Two battery packs stand in a sheet-metal tray in a small boat. Something soft must lie between them and the tray, to spread their weight and stop them sliding.

- Tray floor: 101.6 x 190.4 mm between its lips, with 2 mm inside radii at the bends.
- Four tapping screws hold the tray down. Their heads, 6.6 mm across and 2.9 mm high, stand on the floor at x ±35, y -70 and 30 from the tray's centre. They must not touch the packs.
- Packs: 2 kg each, 100 x 94 mm underneath, standing end to end. One slides under a keeper that leaves 5.8 mm below it.
- Shocks to 3 g, damp air, some bilge water.
- 150 a year.

The screw heads and the keeper bracket the thickness between 2.9 and 5.8 mm. A 5 mm mat keeps the packs 2.1 mm above the heads and leaves 0.8 mm under the keeper for sliding the pack in. EPDM grips the cases and doesn't mind water. Even at 3 g the packs press on it with only about 6 kPa.

The mat is 97.6 x 186.4 mm, which is 2 mm short of every lip, so its edge lies flat and doesn't ride up the bends. Four 10 mm holes clear the screw heads by 1.7 mm all round. It is laser-cut from sheet, so it needs no tool, and a self-adhesive back holds it in the tray.

The part in build123d (millimetres):

```python
"""Battery mat."""

from build123d import *

STRINGER_X = 35
BATTERY_W = 100
BATTERY_L = 94
BATTERY_GAP = 0.8
CRADLE_T = 2
CRADLE_PLAY = 0.8
CRADLE_SCREWS = (-70, 30)
MAT_T = 5
SIDES = (-1, 1)
CRADLE_HOLES = [(s * STRINGER_X, y) for s in SIDES for y in CRADLE_SCREWS]
CRADLE_X, CRADLE_Y = BATTERY_W / 2 + CRADLE_PLAY, BATTERY_L + BATTERY_GAP / 2 + CRADLE_PLAY  # inside the lips


def plate(width, length, corner, thickness, *holes):
    """A flat plate with round corners; holes are (diameter, places)."""
    with BuildPart() as flat:
        with BuildSketch():
            RectangleRounded(width, length, corner)
            for d, places in holes:
                with Locations(*places):
                    Circle(d / 2, mode=Mode.SUBTRACT)
        extrude(amount=thickness)
    return flat.part


result = plate(2 * (CRADLE_X - CRADLE_T), 2 * (CRADLE_Y - CRADLE_T), 5, MAT_T, (10, CRADLE_HOLES))
```
